Each gripper needs three of these sliding jaws, 4,500 a year, to carry the user's fingers. Distances count from the gripper's axis with the jaw closed, heights from the guide's floor. The jaw slides 4.15 mm outward in a greased T-slot, 25.6 × 11 mm with a 14 mm neck, in a housing of 45 mm radius and 18.5 mm height.

A wedge drives it by a T-hook, 9.6 mm wide and 3.08 mm thick on a 4.6 mm web. The hook's outer face leans inward 1 in 2 going up, and would meet the floor 20.3 mm out. At assembly the hook comes from above, with a blunt toe 20 mm out, and the jaw must find it when pushed in.

The finger bears at 15.3 mm height, with M5 screws 23.8 and 41.8 mm out and a 7.5 mm tenon between them, centred by a 6 mm pin. It presses outward with 800 N, 40 mm higher. An inductive switch, 39.5 mm out and 0.5 mm below the floor, must see only an adjustable cam in the jaw.

The finger's 800 N × 40 mm puts 32 N·m into a small sliding block, so it is 16MnCr5, milled, case hardened, and ground where it slides. The foot has 0.04 mm play on each face. Shallow reliefs at the neck's roots let the grinding wheel run out.

The inner end follows the hook's slope. Its T-slot has 3 mm lips, a 5.2 mm mouth and a 10 × 3.2 mm chamber, which leaves 0.12 mm play across the hook. A step 2 mm deep in the nose has its wall 11.4 mm out; pushed in, the jaw butts on the toe 8.6 mm short of closed, where hook and slot line up.

Underneath, a dovetail 4.5 mm high keeps the jaw's steel 5 mm above the switch and holds the cam. M3 threads from both sides take its lock screw. The finger's threads are 7.5 mm deep: the outer one's drill point then ends 0.9 mm above the dovetail.

CAD program (FreeCAD, mm):

```python
"""Base jaw."""

import FreeCAD as App
import Part
from FreeCAD import Vector
from math import atan, degrees, radians, sqrt, tan

SLOPE = 0.5                         # of the hooks
WEDGE_ANGLE = degrees(atan(SLOPE))
LEAD = 0.3                          # lead-in on seats and spigots
DRILL_POINT = 140
PITCH = {2.5: 0.45, 3: 0.5, 4: 0.7, 5: 0.8, 6: 1}       # ISO 261 coarse threads
GUIDE_W, GUIDE_H = 25.6, 11
GUIDE_PLAY = 0.04                   # on each face, ground to match the jaw's own slot
FOOT_W, FOOT_TOP = GUIDE_W - 2 * GUIDE_PLAY, GUIDE_H - GUIDE_PLAY
NECK_W, JAW_H, JAW_END, JAW_EDGE = 13.6, 18.3, 47.2, 0.5
PAD_Z, STEP_X = 15.3, 18.7
NECK_RELIEF_H, NECK_RELIEF_DEPTH = 1, 0.25
GROOVE_X, GROOVE_W, GROOVE_DEPTH = 32.8, 7.5, 2.5       # takes the finger's tenon
FINGER_THREAD, FINGER_PITCH, FINGER_DEPTH, FINGER_MOUTH = 5, 18, 7.5, 6.2
PIN_D, PIN_L, PIN_TOP = 6, 8, 14.5  # ISO 2338 pin that centres the finger sideways
PIN_HOLE = 5.98                     # ground for a press fit
NOSE_X = 4.3                        # the slanted inner end at the jaw's top
LIP_T, HOOK_SLOT_T, HOOK_SLOT_W, HOOK_MOUTH_W = 3, 3.2, 10, 5.2
ENTRY_DEPTH, ENTRY_STOP_X, LIP_TIP_X = 2, 11.4, 6.5     # a step in the nose: its wall butts on the wedge's toe for hooking in
DOVETAIL_W, DOVETAIL_H, DOVETAIL_ANGLE = 13.8, 4.5, 76
DOVETAIL_END, DOVETAIL_CORNER = 26.3, 4                 # the jaw's own steel stays 4.7 short of the switch's face
CAM_AXIS_Z = 2.4
LOCK_X = 44.5
LOCK_THREAD = 3
LOCK_MOUTH = 4.2
CAM_L = 9
ADJUSTER_SEAT_D = 3.2


def slant(z):
    """The plane of a jaw's slanted inner end, for a piece whose origin is z above the guide's floor. Its normal points into the jaw and its X down the slope."""
    return App.Placement(Vector(NOSE_X + SLOPE * (JAW_H - z), 0, 0), App.Rotation(Vector(0, 1, 0), 90 - WEDGE_ANGLE))


def mirrored(half):
    """A symmetric outline from its right half."""
    return half + [(-x, y) for x, y in reversed(half)]


def point_length(d):
    return d / 2 / tan(radians(DRILL_POINT / 2))


def tap_drill(thread):
    return round(thread - PITCH[thread], 2)


def drill_depth(thread, depth):
    """A blind tapped hole is drilled two pitches deeper than its thread."""
    return depth + 2 * PITCH[thread]


def block(length, width, bottom, top, place):
    """A box centred on the X and Y of its placement, from bottom to top along its Z."""
    box = Part.makeBox(length, width, top - bottom, Vector(-length / 2, -width / 2, bottom))
    return box.transformed(place.toMatrix())


def hole(*steps, mouth, point=False):
    """The room of a hole down -Z: (diameter, depth) steps, a 90 degree mouth, and the drill's point."""
    down = Vector(0, 0, -1)
    first, (last, end) = steps[0][0], steps[-1]
    room = [Part.makeCylinder(d / 2, depth, Vector(0, 0, 0), down) for d, depth in steps]
    room.append(Part.makeCone(mouth / 2, first / 2, (mouth - first) / 2, Vector(0, 0, 0), down))
    if point:
        room.append(Part.makeCone(last / 2, 0, point_length(last), Vector(0, 0, -end), down))
    return room[0].multiFuse(room[1:]).removeSplitter()


def tapped(thread, depth, mouth):
    """The room of a blind tapped hole."""
    return hole((thread, depth), (tap_drill(thread), drill_depth(thread, depth)), mouth=mouth, point=True)


def dovetail_half(z):
    """Half the dovetail slot's width at z above the guide's floor."""
    return DOVETAIL_W / 2 - (DOVETAIL_H - z) / tan(radians(DOVETAIL_ANGLE))


def dovetail_outline(z):
    """The dovetail slot's outline at z, with round inner corners and running out past the jaw's end."""
    half = dovetail_half(z)
    narrowing = DOVETAIL_W / 2 - half
    x, r, out = DOVETAIL_END + narrowing, DOVETAIL_CORNER - narrowing, 2 * JAW_END
    k = r * (1 - 1 / sqrt(2))
    a, b, c = Vector(out, -half, z), Vector(x + r, -half, z), Vector(x, r - half, z)
    d, e, f = Vector(x, half - r, z), Vector(x + r, half, z), Vector(out, half, z)
    return Part.Wire([
        Part.LineSegment(a, b).toShape(),
        Part.Arc(b, Vector(x + k, k - half, z), c).toShape(),
        Part.LineSegment(c, d).toShape(),
        Part.Arc(d, Vector(x + k, half - k, z), e).toShape(),
        Part.LineSegment(e, f).toShape(),
        Part.LineSegment(f, a).toShape(),
    ])


def foot_section():
    """The right half of the jaw's foot, up to the root of its neck."""
    foot, neck, e = FOOT_W / 2, NECK_W / 2, JAW_EDGE
    return [(foot - e, GUIDE_PLAY), (foot, GUIDE_PLAY + e), (foot, FOOT_TOP - e), (foot - e, FOOT_TOP), (neck, FOOT_TOP)]


end = slant(0)

# T-section, stepped down to the finger pads
section = [Vector(0, y, z) for y, z in mirrored([*foot_section(), (NECK_W / 2, JAW_H)])]
jaw = Part.Face(Part.makePolygon(section + section[:1])).extrude(Vector(JAW_END, 0, 0))
jaw = jaw.cut(Part.makeBox(JAW_END, GUIDE_W, JAW_H, Vector(STEP_X, -GUIDE_W / 2, PAD_Z)))

# cross groove for the finger, and broken edges on what stands out of the housing
jaw = jaw.cut(Part.makeBox(GROOVE_W, GUIDE_W, JAW_H, Vector(GROOVE_X - GROOVE_W / 2, -GUIDE_W / 2, PAD_Z - GROOVE_DEPTH)))
jaw = jaw.removeSplitter()
pad_edges = [e for e in jaw.Edges
             if e.CenterOfMass.x > GROOVE_X + GROOVE_W / 2 + 0.01
             and abs(e.CenterOfMass.z - PAD_Z) < 0.01
             and abs(abs(e.CenterOfMass.y) - NECK_W / 2) < 0.01]
jaw = jaw.makeChamfer(JAW_EDGE, pad_edges)
jaw = jaw.makeChamfer(LEAD, [e for e in jaw.Edges if e.CenterOfMass.x > JAW_END - 0.01])

# grinding relief at each root of the neck
for side in (1, -1):
    root = App.Placement(Vector(0, side * NECK_W / 2, FOOT_TOP), App.Rotation())
    jaw = jaw.cut(block(2 * JAW_END + 1, 2 * NECK_RELIEF_DEPTH, 0, NECK_RELIEF_H, root))

# slanted inner end with lead-ins for the guide and the T-slot for the wedge's hook
jaw = jaw.cut(block(4 * JAW_H, 2 * GUIDE_W, -JAW_END, 0, end))
lead = JAW_EDGE * sqrt(2)
for side in (1, -1):
    corner = App.Placement(Vector(0, side * FOOT_W / 2, 0), App.Rotation(Vector(1, 0, 0), 45))
    jaw = jaw.cut(block(4 * JAW_H, lead, -lead / 2, lead / 2, end * corner))
jaw = jaw.cut(block(4 * JAW_H, HOOK_MOUTH_W, -LIP_T, LIP_T, end))
jaw = jaw.cut(block(4 * JAW_H, HOOK_SLOT_W, LIP_T, LIP_T + HOOK_SLOT_T, end))

# entry step with blunted lips, over which the hook finds the T-slot
jaw = jaw.cut(Part.makeBox(JAW_END, GUIDE_W, JAW_H, Vector(ENTRY_STOP_X - JAW_END, -GUIDE_W / 2, JAW_H - ENTRY_DEPTH)))
jaw = jaw.cut(Part.makeBox(JAW_END, 2 * GUIDE_W, 3 * JAW_H, Vector(LIP_TIP_X - JAW_END, -GUIDE_W, -JAW_H)))

# the finger's pin hole and its two threads
pin_hole = hole((PIN_HOLE, PAD_Z - GROOVE_DEPTH - PIN_TOP + PIN_L), mouth=PIN_D + 2 * LEAD)
jaw = jaw.cut(pin_hole.translated(Vector(GROOVE_X, 0, PAD_Z - GROOVE_DEPTH)))
finger_hole = tapped(FINGER_THREAD, FINGER_DEPTH, FINGER_MOUTH)
for side in (1, -1):
    jaw = jaw.cut(finger_hole.translated(Vector(GROOVE_X + side * FINGER_PITCH / 2, 0, PAD_Z)))

# dovetail for the switch cam, and a lock screw's thread from either side
jaw = jaw.cut(Part.makeLoft([dovetail_outline(DOVETAIL_H), dovetail_outline(0)], True, True))
lock_hole = hole((LOCK_THREAD, FOOT_W / 3), mouth=LOCK_MOUTH)
for side in (1, -1):
    place = App.Placement(Vector(LOCK_X, side * FOOT_W / 2, CAM_AXIS_Z), App.Rotation(Vector(1, 0, 0), -side * 90))
    jaw = jaw.cut(lock_hole.transformed(place.toMatrix()))

# square seat for the tip of the cam's adjusting screw
jaw = jaw.cut(Part.makeCylinder(ADJUSTER_SEAT_D / 2, CAM_L, Vector(DOVETAIL_END, 0, CAM_AXIS_Z), Vector(1, 0, 0)))

result = jaw.removeSplitter()
Part.show(result)
```
